The small pulley of an engine's belt drive needs a guide at each end, so that the belt cannot walk off. That makes two per engine and 40 a year.

The pulley is 85.2 mm across its teeth. At each end it has a spigot 50 mm in diameter and 2.5 long, and four M4 threads on a 64 circle. Between the end faces it is 53 wide, and the belt is 50. The belt's back runs at a diameter of 90.4. At the rear, the heads of the engine's screws begin 54 mm from the axis and must be cleared.

It turns at 6,500 rpm and the belt's edge rubs now and then with a light side force. The front guide has to come off to change the belt.

A thin ring on the spigot is enough, because the side force is light. I make it 2.5 mm thick, the spigot's length, in 6061-T6. The bore is 50.1 mm, so the spigot centres the ring and the screws only clamp it. Their holes are 4.5 mm.

The outside is 95 mm. That stands 2.3 mm above the belt's back and still leaves 6.5 mm to the engine's screw heads.

From 85 mm outward, the face toward the belt leans away by 10 degrees. A belt that wanders meets a slope and not a sharp corner. The rim is still 1.6 mm thick at its edge.

Seat face, slope and bore are turned in one chucking, so the face runs true to the bore; at 6,500 rpm a wobble would saw at the belt. Hard anodising stands up to the rubbing.

The model, in build123d:

```python
"""Pulley flange. Its face toward the belt lies on z = 0."""

import math
from build123d import *

FLANGE_D, FLANGE_T, FLANGE_SEAT, FLANGE_PLAY = 95, 2.5, 50, 0.1  # two flanges on the small pulley keep the belt in line
FLANGE_FLARE = (85, 10)  # the diameter at which it begins, and its angle
FLANGE_CIRCLE = 64
PULLEY_FLANGE = [(FLANGE_D, FLANGE_T)], [(FLANGE_SEAT + FLANGE_PLAY, FLANGE_T)]
LEAD_IN = 0.5


def cos(degrees):
    return math.cos(math.radians(degrees))


def sin(degrees):
    return math.sin(math.radians(degrees))


def bolt_circle(diameter, count, start=0):
    return [(diameter / 2 * cos(start + 360 * k / count), diameter / 2 * sin(start + 360 * k / count)) for k in range(count)]


def rounded(points, radius):
    """A polygon with round corners; a third number is that corner's own radius."""
    with BuildSketch() as sketch:
        area = sum(a[0] * b[1] - a[1] * b[0] for a, b in zip(points, [*points[1:], points[0]]))
        Polygon(*[p[:2] for p in points[::1 if area > 0 else -1]], align=None)
        for point in points:
            if size := (point[2] if len(point) > 2 else radius):
                fillet(sketch.vertices().sort_by_distance(point[:2])[0], size)
    return sketch.sketch.face()


def revolved(points, radius=0):
    with BuildPart() as part:
        with BuildSketch(Plane.XZ):
            add(rounded(points, radius))
        revolve(axis=Axis.Z)
    return part.part


def stepped(steps, sign=1):
    """Radius and z along turned steps (sign -1: a bore), with a lead-in on each edge that is met from an end."""
    sizes, points, start = [sign * d for d, _ in steps], [], 0
    for k, (d, end) in enumerate(steps):
        first, last = (sizes[k] > max(others, default=-math.inf) + 2 * LEAD_IN for others in (sizes[:k], sizes[k + 1:]))
        points += [(d / 2 - sign * LEAD_IN, start), (d / 2, start + LEAD_IN)] if first else [(d / 2, start)]
        points += [(d / 2, end - LEAD_IN), (d / 2 - sign * LEAD_IN, end)] if last else [(d / 2, end)]
        start = end
    return points


FLANGE_SCREWS = bolt_circle(FLANGE_CIRCLE, 4, 45)


def flange_rim():
    """Radius and z from the start of the flare to the back of the flange."""
    start, angle = FLANGE_FLARE
    return [(start / 2, 0), (FLANGE_D / 2, (FLANGE_D - start) / 2 * sin(angle) / cos(angle)), (FLANGE_D / 2, FLANGE_T)]


with BuildPart() as part:
    add(revolved(flange_rim() + stepped(PULLEY_FLANGE[1], -1)[::-1]))
    with Locations(*FLANGE_SCREWS):
        Hole(4.5 / 2)

result = part.part
```
